A soft glove for weak hands opens through the palm, and a flap of 1.5 mm cloth closes it. This part holds the flap's free end down.

- It is sewn to the inside of the flap, where the flap lies on the ball of the thumb. The surface there curves across the arm with a radius of about 15 mm and is nearly straight along it.
- It must grip the palm's cloth, which has a loop face.
- The flap lies only about 0.2 mm above the palm, so a thick part would make a lump in the grip.
- A carer opens and closes it by hand at every session. Otherwise it carries only the light pull of the flap.
- One per glove, 20,000 a year.

The palm already has a loop face, so the patch only has to bring the hooks. It is nylon hook tape, die-cut and sewn on flat; the flap then rolls it to the palm's curve. A snap fastener would hold too, but it puts a hard lump where the hand grips and closes in one position only.

The tape is 1 mm thick and its hooks sink into the loops, so little of that is felt. The patch measures 25 x 16 mm, which gives 400 mm2 of hooks for a light load. The 25 mm side lies roughly along the arm, where the surface is nearly straight. Only the 16 mm side has to bend, through 16 / 15 rad = 61 degrees. Turned the other way, the stiff tape would have to bend through 95 degrees and its ends would tend to lift.

The model, in build123d:

```python
"""Flap hook patch. Sewn inside the palm flap's free end. Its hooks sink into the loop face of the palm, beyond the opening."""

import math
from build123d import *

FLAP_PATCH_L, FLAP_PATCH_W, FLAP_PATCH_H, FLAP_PATCH_ROLL_R = 25, 16, 1, 15

wrap, roll = math.degrees(FLAP_PATCH_W / FLAP_PATCH_ROLL_R), Pos(0, -FLAP_PATCH_ROLL_R, 0)
with BuildPart() as patch:
    with BuildSketch(Plane(roll * Rot(-wrap / 2, 0, 0) * roll.inverse())):
        Rectangle(FLAP_PATCH_L, FLAP_PATCH_H)
    revolve(axis=Axis(roll.position, (1, 0, 0)), revolution_arc=wrap)

result = patch.part
```
